Please design the top cover for the rear housing of a crop-spraying drone. The housing's deck has open cores that must stay dry, and the aircraft should be easy to see against a crop.

Coordinates: centre line, y rearward from the tank's axis, z up from the canopy's rim.

- The deck is flat, about 312 mm wide at y = 166, 260 mm at y = 224 and 123 mm at y = 266, where it ends.
- 4.2 mm tapping screws enter it at (±104, 196) and (±32, 240).
- A foam gasket under the rim must be held at 1 mm.
- Two battery sockets at (±21, 181), each with a 40 × 17 mm flange, must stay open from above for gloved hands.
- Shade the arm roots at (±165, 203), which lie outside the deck.

It stands in full sun, rain and drift all season. We build 2,000 a year.

Sun decides the material: ASA keeps its colour and toughness outdoors, and moulded in orange it needs no paint.

The shell is 2.5 mm thick in its roofs and 2.3 to 2.5 mm in its sloping walls, in two faceted tiers 23 and 32 mm high. All walls slope and only the four screw holes, 4 mm deep, are straight, so it leaves the mould freely.

A bay 88 mm wide, reaching back to y = 191, is cut from the front edge. It clears both socket flanges, which together span 82 mm and end at y = 189.5, and it widens upward for fingers and plugs.

A wing 3.2 mm thick reaches out to x = 183 on each side, over the arm root. The tail has a shallow recessed panel.

Each screw sits in a well on a 3 mm floor. The well narrows from about 10 mm at the roof to 9.1 mm at the floor, which still takes the 8 mm screw head. A 1 mm foot below it stops on the deck and limits the gasket's squeeze.

Under each screw head goes a rubber-faced sealing washer, about 1 mm thick and at most 8.5 mm across. The wells are open to the rain, and the 4.8 mm hole round each screw lies inside the gasket, so past a bare head water could seep under the foot to the open cores. With washer, floor and foot taking 5 mm, a 16 mm screw still reaches 11 mm into the deck.

CAD program (CadQuery, mm):

```python
"""Rear canopy."""

import math
import cadquery as cq

COVER_WALL = 2.5
SCREW_FLOOR = 3
CANOPY_SCREWS = {False: [(-104, 196), (104, 196), (-32, 240), (32, 240)], True: [(-104, 196), (104, 196), (-42, 290), (42, 290)]}
SEAL_GAP = 1
CLEAR = {2.9: 3.4, 3: 3.4, 4: 4.5, 4.2: 4.8, 5: 5.5}


def tan(degrees):
    return math.tan(math.radians(degrees))


def oblong(width, depth, x=0, y=0):
    return [(x - width / 2, y - depth / 2), (x + width / 2, y - depth / 2), (x + width / 2, y + depth / 2), (x - width / 2, y + depth / 2)]


def both_sides(half):
    """A counter-clockwise outline from its right half."""
    return [*half, *((-x, y) for x, y in reversed(half) if x)]


def inset(points, by):
    """A counter-clockwise outline with each side moved inward."""
    moved = []
    for a, b, c in zip([points[-1], *points], points, [*points[1:], points[0]]):
        m, n = (cq.Vector(p[1] - q[1], q[0] - p[0]).normalized() for p, q in ((a, b), (b, c)))
        shift = (m + n) * (by / (1 + m.dot(n)))
        moved.append((b[0] + shift.x, b[1] + shift.y))
    return moved


def outline(points, z, radius=0):
    """A polygon with rounded corners."""
    wire = cq.Wire.makePolygon([cq.Vector(x, y, z) for x, y in points], close=True)
    return wire.fillet2D(radius, wire.Vertices()) if radius else wire


def lofted(low, z0, high, z1, radius=0):
    return cq.Workplane(obj=cq.Solid.makeLoft([outline(low, z0, radius), outline(high, z1, radius)], True))


def drafted(points, z0, z1, draft=1, radius=0):
    """An extrusion that narrows from z0 to z1."""
    return lofted(points, z0, inset(points, abs(z1 - z0) * tan(draft)), z1, radius)


def posts(places, d, z0, z1, draft=0):
    """Round bosses or holes of diameter d at z0, which narrow toward z1."""
    height = abs(z1 - z0)
    foot, way = cq.Vector(0, 0, z0), cq.Vector(0, 0, math.copysign(1, z1 - z0))
    if draft:
        post = cq.Solid.makeCone(d / 2, d / 2 - height * tan(draft), height, foot, way)
    else:
        post = cq.Solid.makeCylinder(d / 2, height, foot, way)
    return cq.Workplane("XY").pushPoints(places).eachpoint(lambda loc: post.moved(loc))


front = False

if front:
    tiers = [([(134, 168), (129, 224), (53, 317)], [(122, 171), (117, 220), (50, 294)], 42),
             ([(70, 166.5), (70, 262), (40, 319)], [(60, 170), (60, 252), (32, 291)], 52)]
else:
    tiers = [([(133, 168), (130, 224), (60, 264)], [(122, 170), (119, 222), (57, 258)], 23),
             ([(70, 166.5), (70, 257), (56, 266)], [(62, 169), (62, 253), (51, 261)], 32)]
plug_bay, tail_panel = oblong(88, 40, 0, 171), oblong(70, 10, 0, 267.5)

room = cq.Workplane("XY")
for foot, top, height in tiers:
    share = COVER_WALL / height
    under = [(x + (u - x) * share, y + (v - y) * share) for (x, y), (u, v) in zip(top, foot)]
    room = room.union(lofted(inset(both_sides(foot), COVER_WALL), 0, inset(both_sides(under), COVER_WALL), height - COVER_WALL, 1.5))
room = room.cut(posts(CANOPY_SCREWS[front], 16, 56, 0, 1))
if not front:
    room = room.cut(drafted(inset(plug_bay, -COVER_WALL), 0, 40, -3, 5))
    room = room.cut(drafted(inset(tail_panel, -COVER_WALL), 11, 40, -7))

shell = cq.Workplane("XY")
for foot, top, height in tiers:
    shell = shell.union(lofted(both_sides(foot), 0, both_sides(top), height, 3))
if not front:
    shell = shell.union(drafted(both_sides([(158, 171), (184, 196), (172, 221)]), 0, 3.2, 35, 3))  # wings over the arm roots
    shell = shell.cut(drafted(plug_bay, 0, 40, -3, 3))
    shell = shell.cut(drafted(tail_panel, 13, 40, -7))
shell = (
    shell.cut(room)
    .union(posts(CANOPY_SCREWS[front], 12, 0, -SEAL_GAP, 5))  # they limit the gasket's squeeze
    .cut(posts(CANOPY_SCREWS[front], 11, 56, SCREW_FLOOR, 1))  # each takes a sealing washer of up to 8.5 under the screw's head
    .cut(posts(CANOPY_SCREWS[front], CLEAR[4.2], SCREW_FLOOR, -SEAL_GAP))
)

result = shell
```
